Design the housing of a small air gripper, used indoors in oil mist; 500 a year, and later versions share it. x runs back from the finger pivots; y and z start at the cylinder axis.

- Pivots: 3 mm pins, 21.8 long, along z at y ±12, up to 595 N each and 3.1 N m tilting them about x when both jaws grip, to be locked. Levers 7.95 thick swing on them, their heels reaching x 9; the rod's head reaches x −9.4.
- Bush: 11.025 diameter, x 11.5 to 20, with a 7.7 nose from x 10.
- Piston: 16 mm, 0.7 MPa. Its rings sweep x 26.8 to 43.4.
- Cap: from x 46.5, flange 17.94 from 54.5, held by a DIN 472 18 × 1 ring at 56.
- M5 ports on +y: x 27.5 and 42.5.
- M4 threads: both z faces (x 29.5, y ±12); −y side (x 34.5, z ±7); rear (−12, 7 and 12, −7), around an 18 mm spigot.
- A 4 mm round switch slides along −y.
- Held parts pass at z 14.4.

The switch needs an undercut groove along the whole side, so I extrude the section in 6063-T6 with the groove in it, then saw, mill and anodise. Bush seat, bore, recess and ring groove are all bored from the rear in one set-up, which keeps them in line.

The section is 34 × 22 mm, leaving 3 mm above and below the bore. An 8 mm slot from the nose to x 10 gives the levers 0.05 mm of play between 7 mm cheeks. The tilt brings the upper cheek's load to 298 + 3,100 / 15 = 505 N. Beside the set screw's hole it bears over 4 mm, at 505 / (3 × 4) = 42 MPa. M3 threads from the sides at z ±8 take set screws that lock the pins.

Port drillings are 1 mm, at x 26 and 44, just outside the rings' sweep. The broad-face threads are blind with 5 mm of full thread, since one on each face stands over the front port with about 1 mm of metal between. Bore and bush seat open at 20° to a mouth 1 mm wider, so the seals enter uncut.

The model, in build123d:

```python
"""Body."""

from math import radians, sqrt, tan
from build123d import *

M3, M4, M5 = (3, 0.5, 2.5), (4, 0.7, 3.3), (5, 0.8, 4.2)
DRILL_POINT = 140
TAP_LEAD, TAP_RUN_OUT = 2, 1.5  # pitches that a tap goes beyond the full thread of a blind hole, and the drill beyond the tap
MOUTH = 0.2
EDGE = 0.3  # edge breaks and lead-ins
BODY_W, BODY_T, BODY_R = 34, 22, 0.4
NOSE_X, REAR_X = -10, 59
NOSE_FLAT, NOSE_CUT, NOSE_R = 19, 4.7, 1
SLOT_H, SLOT_X = 8, 10
PIVOT_Y, PIN_D = 12, 3
SET_SCREW_Z = 8
FACE_HOLE_X, FACE_HOLE_Y = 29.5, 12
SIDE_HOLE_X, SIDE_HOLE_Z = 34.5, 7
SET_SCREW_DEPTH = 4
FACE_HOLE_DEPTH = 5
SIDE_HOLE_DEPTH = 6
REAR_HOLES, REAR_HOLE_DEPTH = [(-12, 7), (12, -7)], 7  # y, z of the M4 threads in the rear face
GROOVE_MOUTH, GROOVE_MOUTH_DEPTH, GROOVE_NECK = 5, 1.3, 3.4
GROOVE_D = 4.3  # seat for a 4 mm round cylinder switch
FRONT_PORT_X, REAR_PORT_X = 27.5, 42.5  # M5 x 0.8 ports to ISO 16030
PORT_DEPTH, ORIFICE_D, ORIFICE_OFFSET = 4.5, 1, 1.5  # depth of full thread; neither seal nor wear ring reaches the drillings
BORE_D, BORE_X = 16, 20
BUSH_D = 11
WALL_T = 1.5
WALL_HOLE_D = 7.8
SEAT_X = SLOT_X + WALL_T
RECESS_D, RECESS_X = 18, 54.5
LEAD_IN, LEAD_ANGLE = 0.5, 20  # of the bore and the bush's seat, to ISO 3601-2: each mouth is wider than the seals that enter it
LEAD_L = LEAD_IN / tan(radians(LEAD_ANGLE))
RING_X = 56
RING_GROOVE_D = 19
RING_GROOVE_W = 1.1
PIN_PLAY = 0.03
PIVOT_BORE_D = PIN_D + PIN_PLAY  # through both cheeks; the pivot pins slide in
LOW = (Align.CENTER, Align.CENTER, Align.MIN)


def drill_tip(d, point=DRILL_POINT):
    return d / 2 / tan(radians(point / 2))


def tapped_depth(thread, depth):
    return depth + TAP_LEAD * thread[1]


def drilled_depth(thread, depth):
    return tapped_depth(thread, depth) + TAP_RUN_OUT * thread[1]


def turned(points, axis=Axis.Z):
    """A solid of revolution from (radius, length) corners."""
    with BuildPart(mode=Mode.PRIVATE) as solid:
        with BuildSketch(Plane.XZ if axis == Axis.Z else Plane.XY) as half:
            Polygon(*[(r, z) if axis == Axis.Z else (z, r) for r, z in points], align=None)
        revolve(half.sketch, axis)
    return solid.part


def tapped_hole(thread, depth, flat=False):
    """The room of a countersunk blind hole below z = 0: this depth of full thread, the tap's lead, and the drilled run-out."""
    r, core, lead, end = thread[0] / 2, thread[2] / 2, tapped_depth(thread, depth), drilled_depth(thread, depth)
    tip = 0 if flat else drill_tip(thread[2])
    return turned([(0, 0), (r + MOUTH, 0), (r, -MOUTH), (r, -lead), (core, -lead), (core, -end), (0, -end - tip)])


def through_hole(d, length, mouth=EDGE):
    """The room of a hole that is countersunk at both ends, centred on z = 0."""
    r, h = d / 2, length / 2
    return turned([(0, h), (r + mouth, h), (r, h - mouth), (r, mouth - h), (r + mouth, -h), (0, -h)])


def facing(origin, normal):
    return Plane(origin=origin, z_dir=normal).location


def body_section():
    """The extruded section in (y, z), with the switch groove."""
    lip = -BODY_W / 2 + GROOVE_MOUTH_DEPTH
    neck = lip + (GROOVE_MOUTH - GROOVE_NECK) / 2
    with BuildSketch(mode=Mode.PRIVATE) as section:
        RectangleRounded(BODY_W, BODY_T, BODY_R)
        mouth = [(-BODY_W / 2, GROOVE_MOUTH / 2), (lip, GROOVE_MOUTH / 2), (neck, GROOVE_NECK / 2)]
        Polygon(*[(y, -z) for y, z in mouth], *mouth[::-1], align=None, mode=Mode.SUBTRACT)
        with Locations((neck + sqrt(GROOVE_D**2 - GROOVE_NECK**2) / 2, 0)):
            Circle(GROOVE_D / 2, mode=Mode.SUBTRACT)
    return section.sketch


side, top = BODY_W / 2, BODY_T / 2
cylinder = turned([
    (0, SLOT_X), (WALL_HOLE_D / 2, SLOT_X), (WALL_HOLE_D / 2, SEAT_X), (BUSH_D / 2, SEAT_X), (BUSH_D / 2, BORE_X - LEAD_L), (BUSH_D / 2 + LEAD_IN, BORE_X),
    (BORE_D / 2, BORE_X), (BORE_D / 2, RECESS_X - LEAD_L), (BORE_D / 2 + LEAD_IN, RECESS_X), (RECESS_D / 2, RECESS_X),
    (RECESS_D / 2, RING_X), (RING_GROOVE_D / 2, RING_X), (RING_GROOVE_D / 2, RING_X + RING_GROOVE_W), (RECESS_D / 2, RING_X + RING_GROOVE_W),
    (RECESS_D / 2, REAR_X - EDGE), (RECESS_D / 2 + EDGE, REAR_X), (0, REAR_X)], Axis.X)
face_hole, side_hole, rear_hole = (tapped_hole(M4, depth) for depth in (FACE_HOLE_DEPTH, SIDE_HOLE_DEPTH, REAR_HOLE_DEPTH))
set_screw_hole, port, pivot_hole = tapped_hole(M3, SET_SCREW_DEPTH), tapped_hole(M5, PORT_DEPTH, flat=True), through_hole(PIVOT_BORE_D, BODY_T, MOUTH)
with BuildPart() as body:
    # Nose, with its edges broken
    with BuildSketch():
        half = [(NOSE_X, NOSE_FLAT / 2), (NOSE_X + 2 * NOSE_CUT, BODY_W - NOSE_FLAT / 2), (REAR_X, BODY_W - NOSE_FLAT / 2)]
        Polygon(*[(x, -y) for x, y in half], *half[::-1], align=None)
    extrude(amount=top, both=True)
    chamfer(body.edges().filter_by(Plane.XY), EDGE)
    # Extruded section
    extrude(Plane.YZ.offset(NOSE_X) * body_section(), REAR_X - NOSE_X, dir=(1, 0, 0), mode=Mode.INTERSECT)
    # Blends between the cut corners and the sides
    with BuildSketch() as plan:
        half = [(NOSE_X - NOSE_CUT, NOSE_FLAT - side), (NOSE_X + NOSE_CUT, side), (REAR_X, side)]
        Polygon(*[(x, -y) for x, y in half], *half[::-1], align=None)
        fillet(plan.vertices().group_by(Axis.X)[1], NOSE_R)
    extrude(amount=top, both=True, mode=Mode.INTERSECT)
    # Slot for the levers, with a lead-in
    with BuildSketch(Plane.XZ):
        half = [(NOSE_X, SLOT_H / 2 + EDGE), (NOSE_X + EDGE, SLOT_H / 2), (SLOT_X, SLOT_H / 2)]
        Polygon(*[(x, -z) for x, z in half], *half[::-1], align=None)
    extrude(amount=side, both=True, mode=Mode.SUBTRACT)
    # Bush seat and bore with their lead-ins, cap recess and ring groove
    add(cylinder, mode=Mode.SUBTRACT)
    # Pivots and their set screws
    with Locations((0, PIVOT_Y), (0, -PIVOT_Y)):
        add(pivot_hole, mode=Mode.SUBTRACT)
    with Locations(*[facing((0, s * side, z), (0, s, 0)) for s in (1, -1) for z in (SET_SCREW_Z, -SET_SCREW_Z)]):
        add(set_screw_hole, mode=Mode.SUBTRACT)
    # Mounting threads
    with Locations(*[facing((FACE_HOLE_X, y, s * top), (0, 0, s)) for s in (1, -1) for y in (FACE_HOLE_Y, -FACE_HOLE_Y)]):
        add(face_hole, mode=Mode.SUBTRACT)
    with Locations(*[facing((SIDE_HOLE_X, -side, z), (0, -1, 0)) for z in (SIDE_HOLE_Z, -SIDE_HOLE_Z)]):
        add(side_hole, mode=Mode.SUBTRACT)
    with Locations(*[facing((REAR_X, y, z), (1, 0, 0)) for y, z in REAR_HOLES]):
        add(rear_hole, mode=Mode.SUBTRACT)
    # Air ports and their drillings
    with Locations(*[facing((x, side, 0), (0, 1, 0)) for x in (FRONT_PORT_X, REAR_PORT_X)]):
        add(port, mode=Mode.SUBTRACT)
    with Locations(*[facing((x, 0, 0), (0, 1, 0)) for x in (FRONT_PORT_X - ORIFICE_OFFSET, REAR_PORT_X + ORIFICE_OFFSET)]):
        Cylinder(ORIFICE_D / 2, side, align=LOW, mode=Mode.SUBTRACT)

result = body.part
```
